At the elbow end of a robot's upper arm, a Ø120 tube meets the elbow joint. The part between them is hidden: the tube's end stands only 0.1 mm from the joint's rim.

Heights are from the floor of the elbow's socket.
- Socket: Ø104, mouth at 10.6. Sixteen radial M4 screws, 5.5 above the floor, the first at 11.25° from x, tips at radius 44.8. A dowel hole of 4.05 mm lies in the floor at radius 46.5 on x. The seal is an O-ring, 100 × 1.5.
- Tube: from 10.7 on, bored Ø114 for 35 mm, then a step down to Ø112. A keyway on x, 4.02 wide and 1.6 deep, runs 14 mm in from its end.

The elbow's gear can load the joint with 204 Nm. The elbow must unscrew for repair; the tube need not. Three leads with plugs, the largest 8.3 mm across, are threaded through. Keep it light, because the shoulder has to lift it. We build 500 arms a year.

With only 0.1 mm between tube and joint there is no room for an outside shoulder. All of the part behind its nose therefore slides into the tube, and lands on the step at the end of the bore.

It is turned from thick 6061-T6 tube. The nose is a Ø103.95 spigot with a rebate for the O-ring. Behind it the body widens to Ø113.9 for 35 mm, which is bonded in. At 204 Nm the adhesive sees 204,000 / (π × 57² × 35) = 0.6 MPa.

Metal stays only where it works. The nose is 14 mm thick, so that the M4 holes end blind, about 3 mm short of the Ø76 opening. The bonded skirt is bored out to a 5 mm wall, and a cone joins the two. The opening is ample for the plugs.

A 4 mm hole through the skirt, 10 mm from its front, holds the key pin. It lies on the dowel's line, so the keyway sets the elbow's angle while the adhesive cures.

CAD program (CadQuery, mm):

```python
"""Arm end."""

import math
import cadquery as cq

LEAD = 0.5  # lead-in chamfer
EDGE = 0.3  # broken edge
SPIGOT_SLIP = 0.05
BOND = 0.1  # off a bonded seat's diameter
PITCH = 0.7  # M4
SUNK_BY = 0.2
BAND_SEAT = 3  # below the barrel's radius
TURNING_GAP = 1.4
CORD_STEP = 2
CORD_ROOM = 1.15
DOWEL_LENGTH, DOWEL_OUT = 8, 3

# The elbow's joint module
r = 60
band = 12
spigot_d = 104
link_m, link_length, link_count = 4, 12, 16
screw_ring = 5.5  # over a socket's floor
dowel_d, dowel_r = 4, 46.5
seat_r = r - BAND_SEAT
spigot_r = (spigot_d - SPIGOT_SLIP) / 2

LAP_D = 114
LAP = 35
KEY_D, KEY_AT, KEY_OUT = 4, 10, 1.4  # a pin in each lap, which sets J3 parallel to J2
FIXED_GAP = 0.1

# The spigot that carries the elbow; its inner end lands on the step in the tube
lap, shoulder = (LAP_D - BOND) / 2, band - TURNING_GAP + FIXED_GAP
mouth = spigot_d / 2 - 14
rebate_r = spigot_d / 2 - CORD_STEP
top = shoulder + LAP

end = (
    cq.Workplane("XZ")
    .polyline([
        (mouth, 1), (mouth + 1, 0),
        # a spigot's nose with its O-ring rebate, from the inside out
        (rebate_r, 0), (rebate_r, CORD_ROOM),
        (spigot_r - EDGE, CORD_ROOM), (spigot_r, CORD_ROOM + EDGE),
        (spigot_r, shoulder),
        (lap - EDGE, shoulder), (lap, shoulder + EDGE),
        (lap, top - EDGE), (lap - EDGE, top),
        (lap - 5 + LEAD, top), (lap - 5, top - LEAD),
        (lap - 5, shoulder + 8), (mouth, shoulder + 1),
    ])
    .close()
    .revolve(360, (0, 0), (0, 1))
)

# link screws; blind holes are drilled three pitches deeper than the thread
reach = spigot_d / 2 - (seat_r - SUNK_BY - link_length)
thread_length = math.ceil(reach + 1.5 * PITCH)
screw_plane = cq.Workplane("YZ", origin=(spigot_d / 2, 0, screw_ring))
link_screw = (
    screw_plane.circle((link_m - PITCH) / 2).extrude(-(thread_length + 3 * PITCH))
    .union(screw_plane.circle(link_m / 2).extrude(-thread_length))
)
for k in range(link_count):
    end = end.cut(link_screw.rotate((0, 0, 0), (0, 0, 1), (k + 0.5) * 360 / link_count))

# dowel
end = end.cut(
    cq.Workplane("XY").center(dowel_r, 0).circle(dowel_d / 2).extrude(DOWEL_LENGTH - DOWEL_OUT)
)

# key
key_plane = cq.Plane(origin=(lap, 0, shoulder + KEY_AT), xDir=(0, 0, -1), normal=(1, 0, 0))
end = end.cut(cq.Workplane(key_plane).circle(KEY_D / 2).extrude(-(DOWEL_LENGTH - KEY_OUT)))

result = end
```
